- Joins the two legs at one end of a foosball table, low down, so that they don't sway along the rods.
- Datum: midway between the legs, 115 mm above the floor.
- Leg boards: inner faces 334 mm apart.
- Leg facings: the brace lies against their inner faces, which reach 20 mm in from each leg board. Each has two pilot holes for 4.2 mm screws, 158 mm from the datum, 16 mm above and below it.
- Load: 100 N sideways on the table, shared by two ends: 50 N along the brace.
- Two per table make 60,000 a year. It shows from outside, and stands in a dry room.

Two jobs meet here: holding the legs apart, and keeping them square to the brace.

For the first, I cut the brace to 334 mm, so its ends bear on the leg boards as shoulders. A push of 50 N then goes into the end faces and doesn't rest on the screws alone. For the second, it is 63 mm high. That gives the shoulders height to work over, and leaves 13 mm of board above and below the screw holes, which are 32 mm apart.

Nothing in these loads asks for more than 9 mm MDF. It is a sawn, painted strip with four plain 4.4 mm holes drilled in a jig, each 9 mm from the end. The strip is the same either way up and either way round, so it can't be fitted wrongly.

CAD program (FreeCAD, mm):

```python
"""Leg brace. Its ends bear on the leg boards, as shoulders against sway.

Drawn lying flat: x runs along the brace, y is the height from the datum, and z = 0 is the face turned away from the facings.
"""

import FreeCAD as App
import Part
from FreeCAD import Vector

WIDTH = 370
SIDE_T = 9
INSIDE = WIDTH - 2 * SIDE_T
LEG_T = 9
STRETCHER_T, STRETCHER_H, STRETCHER_Z = 9, 63, 115
STRETCHER_SCREWS = [(x, STRETCHER_Z + z) for x in (-158, 158) for z in (-16, 16)]
STRETCHER_HOLE = 4.4
STRETCHER_HOLES = [(x, z - STRETCHER_Z) for x, z in STRETCHER_SCREWS]

length = INSIDE - 2 * LEG_T
brace = Part.makeBox(
    length, STRETCHER_H, STRETCHER_T, Vector(-length / 2, -STRETCHER_H / 2, -STRETCHER_T)
)
holes = [
    Part.makeCylinder(STRETCHER_HOLE / 2, STRETCHER_T + 2, Vector(x, y, -STRETCHER_T - 1))
    for x, y in STRETCHER_HOLES
]
brace = brace.cut(holes)

result = brace
Part.show(result)
```
